This is the inboard one of two parallel plates, 28 mm apart, that form a mower's rocking side arm. From the arm's pivot, a 10 mm bolt, the wheel axles lie 375 mm to each side and 163 mm down. Each axle's block is held by four M6 screws, on an 82 mm circle of five places with the one toward the motor left out. A motor sits inboard, 90.2 mm from each axle, toward the middle and rising 34°, clamped by M6 screws 55 mm to each side along that line; its 15 mm shaft passes through and shifts ±5 mm along the same line. An M8 stop post stands 95 mm above the pivot, and an M8 link pin 335 mm behind it and 65 mm down. The frame passes 113 mm above the pivot, and the arm swings ±6°. In a hard turn each tyre, 110 mm in radius, pushes sideways with 170 N at the ground. Left and right sides together take 100 a year, outdoors.

Sideways load decides the thickness, because against weight the plate stands on edge. I laser-cut 5 mm 6061-T6. Where the leg is narrowest, about 90 mm across, the tyre's 170 N acts some 320 mm away along the leg. Even if the two plates bent separately, each would see 170 × 320 / 2 / (90 × 5²/6) = 73 MPa, against a yield of 240. Six M8 posts between them make the pair stiffer than that.

The outline is an arch with ends of 48 mm radius about the axles. Its crown is an arc 109 mm above the pivot, and at 6° it rises to 110 mm, still under the frame.

The link pin's hole is repeated at the front, so one plate, turned end for end, serves both sides. Seats of 8.7 mm for pressed-in M6 nuts let the motor be clamped from inboard, and a 32 mm hole leaves its shaft room to shift. The remaining small holes take light fittings.

CAD program (CadQuery, mm):

```python
"""Inner plate."""

import math
import cadquery as cq

CLEAR = {3: 3.2, 4: 4.5, 5: 5.5, 6: 6.6, 8: 9, 10: 11}  # clearance holes
ROCKER_T = 5
PIVOT_Z = 273
STOP_Z = 368
CROWN_Z, ARCH_Z = 382, 254  # top and underside of the arch
SHOULDER, KNEE, HAUNCH = (148, 349), (352, 222), (150, 241)  # corners of the outline
AXLE_END_R = 48
BRACES, CORNER_PIN = [(116, 343), (220, 210)], (335, 208)
CLIP_AT = (170, 290)
GAUGE_AT = (-70, 272)
GAUGE_SCREWS = 54
AXLE_X = 375
TYRE_D = 220
AXLE_Z = TYRE_D / 2
CHAIN_PITCH, CHAIN_LINKS, TEETH, CHAIN_SLOPE = 9.525, 34, 15, 34  # 06B chain between the plates
CHAIN_C = (CHAIN_LINKS - TEETH) / 2 * CHAIN_PITCH - 0.25  # as set: the slack run bows 4
CASE_SCREWS = [(48, 21), (61, 21)]
MOTOR_BOSS = 32
MOTOR_CLAMP_X = 55
CLINCH_HOLE = 8.7
HOUSING_PCD = 82
BOTH = (1, -1)


def polar(r, degrees):
    return r * math.cos(math.radians(degrees)), r * math.sin(math.radians(degrees))


def circle_of(pcd, count, start=0):
    return [polar(pcd / 2, start + 360 * k / count) for k in range(count)]


def rocker_outline():
    """Seen from the side, with the lawn at y = 0."""

    def tangent(corner, way):
        x, y = corner[0] - AXLE_X, corner[1] - AXLE_Z
        dx, dy = polar(AXLE_END_R, math.degrees(math.atan2(y, x) + way * math.acos(AXLE_END_R / math.hypot(x, y))))
        return AXLE_X + dx, AXLE_Z + dy

    def flip(point):
        return -point[0], point[1]

    nose = [tangent(KNEE, -1), (AXLE_X + AXLE_END_R, AXLE_Z), tangent(HAUNCH, 1)]
    return (
        cq.Workplane("XY")
        .moveTo(*flip(SHOULDER))
        .threePointArc((0, CROWN_Z), SHOULDER)
        .lineTo(*KNEE)
        .lineTo(*nose[0])
        .threePointArc(nose[1], nose[2])
        .lineTo(*HAUNCH)
        .threePointArc((0, ARCH_Z), flip(HAUNCH))
        .lineTo(*flip(nose[2]))
        .threePointArc(flip(nose[1]), flip(nose[0]))
        .lineTo(*flip(KNEE))
        .close()
    )


def mirrored(points):
    return [(s * x, y) for s in BOTH for x, y in points]


ENDS = [cq.Location((e * AXLE_X, AXLE_Z, 0), (0, 0, 1), 90 + e * (90 - CHAIN_SLOPE)) for e in BOTH]  # on the axles, x toward the motors


def at_ends(points, start=0):
    """Places at both ends of a plate, measured along the chain from start."""
    return [(end * cq.Location((start + x, y, 0))).toTuple()[0][:2] for end in ENDS for x, y in points]


HOUSING_SCREWS = circle_of(HOUSING_PCD, 5)[1:]  # the chain runs where the fifth would be
MOTOR_CLAMPS = [(s * MOTOR_CLAMP_X, 0) for s in BOTH]
CLINCH_NUTS = at_ends(MOTOR_CLAMPS, CHAIN_C)
CASE_HOLES = at_ends([(x, s * y) for s in BOTH for x, y in CASE_SCREWS], CHAIN_C)
CASE_HOLE = 4
PLATE_TAPS = [*mirrored([CLIP_AT]), *[(GAUGE_AT[0] + s * GAUGE_SCREWS / 2, GAUGE_AT[1]) for s in BOTH]]

part = rocker_outline().extrude(ROCKER_T)
for corner, radius in ((KNEE, 18), (HAUNCH, 70), (SHOULDER, 200)):
    part = (
        part.edges("|Z")
        .filter(lambda e: math.hypot(abs(e.Center().x) - corner[0], e.Center().y - corner[1]) < 0.1)
        .fillet(radius)
    )

for d, places in (
    (CLEAR[8], [(0, STOP_Z), *mirrored([*BRACES, CORNER_PIN])]),
    (10.2, [(0, PIVOT_Z)]),
    (CLEAR[6], at_ends(HOUSING_SCREWS)),
    (MOTOR_BOSS, at_ends([(CHAIN_C, 0)])),
    (5, PLATE_TAPS),
    (CASE_HOLE, CASE_HOLES),
    (CLINCH_HOLE, CLINCH_NUTS),
):
    part = part.cut(cq.Workplane("XY").pushPoints(places).circle(d / 2).extrude(ROCKER_T))

result = part
```
